Each shoulder drive of a ceiling delta robot hangs from a steel plate by one bracket. 300 a year, inside a splash cover.

Datum: shoulder axis and the bracket's front face; x sideways, y up.
- Reducer, entering from the front: flange 118 across, its rear face 22 behind the datum; then a 95 h7 pilot, 10 long. Eight M5 on a 109 circle, first at 22.5°.
- Plate: underside at y 86. M10 at x ±62, 13 and 35 behind the front. Two 8 m6 dowels project 12 at x ±40, 35 behind; their pitch may be 0.04 off either way.
- On the front: four M4 on a 130 circle, first at 45°, for a collar, and M4 at (72, -29), (76.5, 74), (±40, 72). A 5 mm gauge pin at (65, 0), 12 deep.
- Cover inside: 167 wide, 84 below the axis.
- Loads: 135 N m about the axis, 2.2 kN from the arm.

The reducer's axis must be square and true to the plate. So the 95 seat, the flange face, the gauge pin's hole and the top are milled in one set-up, from 6061, which is light and carries heat up to the plate.

The block is 164 wide and 47 deep. A 120 recess, 22 deep, takes the flange and leaves 25 of depth for the pilot's seat and the M5 threads. Above the recess 26 of metal remains under the plate. The lower corners are cut by 32, which still leaves 26 outside the recess.

Two round dowel holes would jam when the pitches differ by 0.04. One hole is therefore 8 H7 and locates the bracket. The other is a slot, 10 x 8.02, along the line of the two: it gives (10 - 8.01)/2 = 1 mm each way and only sets the angle. Both are 14 deep for the 12 of dowel.

CAD program (FreeCAD, mm):

```python
"""Drive bracket. Its front face is z = 0, y is up"""

import math
import FreeCAD as App
import Part
from FreeCAD import Vector

PITCH = {3: 0.5, 4: 0.7, 5: 0.8, 6: 1, 8: 1.25, 10: 1.5}
TAP_DRILL = {3: 2.5, 4: 3.3, 5: 4.2, 8: 6.8, 10: 8.5}
THREAD = {3: 10, 4: 12, 5: 15, 8: 16, 10: 24}  # how deep blind holes are tapped
LEAD_IN = 0.5
PLATE_UP = 86
WALL = 3
TUB_Y0 = 30
WALL_SCREWS = [(72, -29), (76.5, 74)]
FILLER_SCREWS = [(40, 72), (-40, 72)]
REDUCER_Y = 18
FLANGE_PCD = 109
SEAT_D = 95
FLANGE_AT = 30
FLANGE_T = 7
BRACKET_Y, BRACKET_T, BRACKET_W, BRACKET_LOW, BRACKET_CUT = TUB_Y0 + WALL, 47, 164, -72, 32
BRACKET_RECESS_D, BRACKET_RECESS = 120, REDUCER_Y + FLANGE_AT + FLANGE_T - BRACKET_Y
BRACKET_BOLTS = [(x, y) for x in (-62, 62) for y in (46, 68)]
BRACKET_DOWELS, DOWEL_D, DOWEL_L = [(-40, 68), (40, 68)], 8, 24
DOWEL_DEPTH = DOWEL_L / 2 + 2  # in the bracket, which the dowel at x -40 locates in an H7 hole
DOWEL_SLOT_L = 10
DOWEL_SLOT_W = DOWEL_D + 0.02
COLLAR_PCD = 130
ZERO_D, ZERO_DEPTH = 5, 12  # H7: a gauge pin through arm, collar and bracket holds the arm level while its encoder is zeroed


def polar(r, angle, centre=(0, 0)):
    return centre[0] + r * math.cos(math.radians(angle)), centre[1] + r * math.sin(math.radians(angle))


def circle_of(pcd, count, start=0):
    return [polar(pcd / 2, start + 360 * k / count) for k in range(count)]


def on_face(z, points):
    """Places for holes that enter a level face from above."""
    return [App.Placement(Vector(x, y, z), App.Rotation()) for x, y in points]


def drilled(d, depth, lead=0.0):
    """A hole down from the origin, with a lead-in."""
    hole = Part.makeCylinder(d / 2, depth, Vector(0, 0, -depth))
    if lead:
        hole = hole.fuse(Part.makeCone(d / 2, d / 2 + lead, lead, Vector(0, 0, -lead)))
    return hole


def drill_depth(m, depth):
    return math.ceil(depth + 3 * PITCH[m])


def tapped(m, depth=None):
    """A blind thread, drilled three pitches deeper."""
    depth = depth or THREAD[m]
    return drilled(m, depth).fuse(drilled(TAP_DRILL[m], drill_depth(m, depth)))


def cut_at(shape, hole, places):
    """The shape with the hole cut at each place."""
    return shape.cut([hole.transformed(place.toMatrix()) for place in places])


REDUCER_SCREW_SPOTS = circle_of(FLANGE_PCD, 8, 22.5)
COLLAR_SCREW_SPOTS = circle_of(COLLAR_PCD, 4, 45)
ZERO_SPOT = (COLLAR_PCD / 2, 0)


def bracket_outline():
    half = BRACKET_W / 2
    right = [(half - BRACKET_CUT, BRACKET_LOW), (half, BRACKET_LOW + BRACKET_CUT), (half, PLATE_UP)]
    points = [Vector(x, y, 0) for x, y in right + [(-x, y) for x, y in right[::-1]]]
    return Part.Face(Part.makePolygon(points + points[:1]))


def bracket_top(points):
    """Places on the bracket's top face, from their x and their y, which runs back along the shoulder axis and is BRACKET_Y at the front face."""
    return [App.Placement(Vector(x, PLATE_UP, BRACKET_Y - y), App.Rotation(Vector(1, 0, 0), -90)) for x, y in points]


DOWEL_HOLE_PLACE, DOWEL_SLOT_PLACE = bracket_top(BRACKET_DOWELS)


def dowel_slot():
    r = DOWEL_SLOT_W / 2
    end = DOWEL_SLOT_L / 2
    x = end - r
    return Part.Face(Part.Wire([
        Part.LineSegment(Vector(-x, -r, 0), Vector(x, -r, 0)).toShape(),
        Part.Arc(Vector(x, -r, 0), Vector(end, 0, 0), Vector(x, r, 0)).toShape(),
        Part.LineSegment(Vector(x, r, 0), Vector(-x, r, 0)).toShape(),
        Part.Arc(Vector(-x, r, 0), Vector(-end, 0, 0), Vector(-x, -r, 0)).toShape(),
    ]))


bracket = bracket_outline().extrude(Vector(0, 0, -BRACKET_T))
bracket = cut_at(bracket, drilled(BRACKET_RECESS_D, BRACKET_RECESS, LEAD_IN), on_face(0, [(0, 0)]))
bracket = cut_at(bracket, drilled(SEAT_D, BRACKET_T, LEAD_IN), on_face(-BRACKET_RECESS, [(0, 0)]))
bracket = cut_at(bracket, tapped(5), on_face(-BRACKET_RECESS, REDUCER_SCREW_SPOTS))
bracket = cut_at(bracket, tapped(4), on_face(0, COLLAR_SCREW_SPOTS + WALL_SCREWS + FILLER_SCREWS))
bracket = cut_at(bracket, drilled(ZERO_D, ZERO_DEPTH, LEAD_IN), on_face(0, [ZERO_SPOT]))
bracket = cut_at(bracket, tapped(10), bracket_top(BRACKET_BOLTS))
bracket = cut_at(bracket, drilled(DOWEL_D, DOWEL_DEPTH, LEAD_IN), [DOWEL_HOLE_PLACE])
bracket = cut_at(bracket, dowel_slot().extrude(Vector(0, 0, -DOWEL_DEPTH)), [DOWEL_SLOT_PLACE])
bracket = bracket.removeSplitter()
slot_rim = [e for e in bracket.Edges
            if abs(e.CenterOfMass.y - PLATE_UP) < 1e-4
            and e.CenterOfMass.distanceToPoint(DOWEL_SLOT_PLACE.Base) < DOWEL_SLOT_L]
bracket = bracket.makeChamfer(LEAD_IN, slot_rim)

result = bracket
Part.show(result)
```
